In the forearm of an industrial arm a motor sits on a sliding bracket, and an M3 bolt has to draw that bracket back to tighten a small toothed belt; this part is the fixed point that the bolt pulls against. Measured from the middle of its flat seat, there are M3 threads, 7 mm deep, at x = ±12, and the bracket's tapped lug is 6 mm thick, with its near face at y = 8 and its thread 10.5 mm above the seat. The bracket moves 1.5 mm either way, the bolt pulls with about 200 N, the pocket is 48 mm wide and ends at y = −11, and the yearly need is 1,000.

The bolt must pass 10.5 mm above the seat while the fixing screws stay low, so the part is an upside-down T: a foot 34 × 8 × 6 mm with a lug 12 mm wide and 14.5 mm high. I mill it from 6061 flat bar.

The 8 mm width leaves 4 mm to the bracket's lug, more than its travel, and an 18 mm bolt then spans block, gap and the whole thread: 8 + 4 + 6. Its hole is a plain 3.4 mm, so turning the bolt moves only the bracket.

At the lug's root 200 N acts on a 4.5 mm lever: 900 N mm over 12 × 8² / 6 = 128 mm³, or 7 MPa. The foot's holes at ±12 mm keep the screw heads 3 mm clear of the lug.

CAD program (OpenSCAD, mm):

```openscad
// Tension block.

$fn = 96;

CLEAR_3 = 3.4;
TENSION_HEIGHT = 10.5;
TENSION_LUG = [12, 6, 14.5];
TENSION_BLOCK = [34, 8, 6];
TENSION_SCREWS = [[-12, 0], [12, 0]];

length = TENSION_BLOCK[0];
width = TENSION_BLOCK[1];
foot = TENSION_BLOCK[2];
eps = 0.01;

module block() {
    difference() {
        union() {
            translate([-length / 2, -width / 2, 0])
                cube([length, width, foot]);
            translate([-TENSION_LUG[0] / 2, -width / 2, 0])
                cube([TENSION_LUG[0], width, TENSION_LUG[2]]);
        }
        for (p = TENSION_SCREWS)
            translate([p[0], p[1], -eps])
                cylinder(d = CLEAR_3, h = foot + 2 * eps);
        translate([0, 0, TENSION_HEIGHT])
            rotate([90, 0, 0])
                cylinder(d = CLEAR_3, h = width + 2 * eps, center = true);
    }
}

block();
```
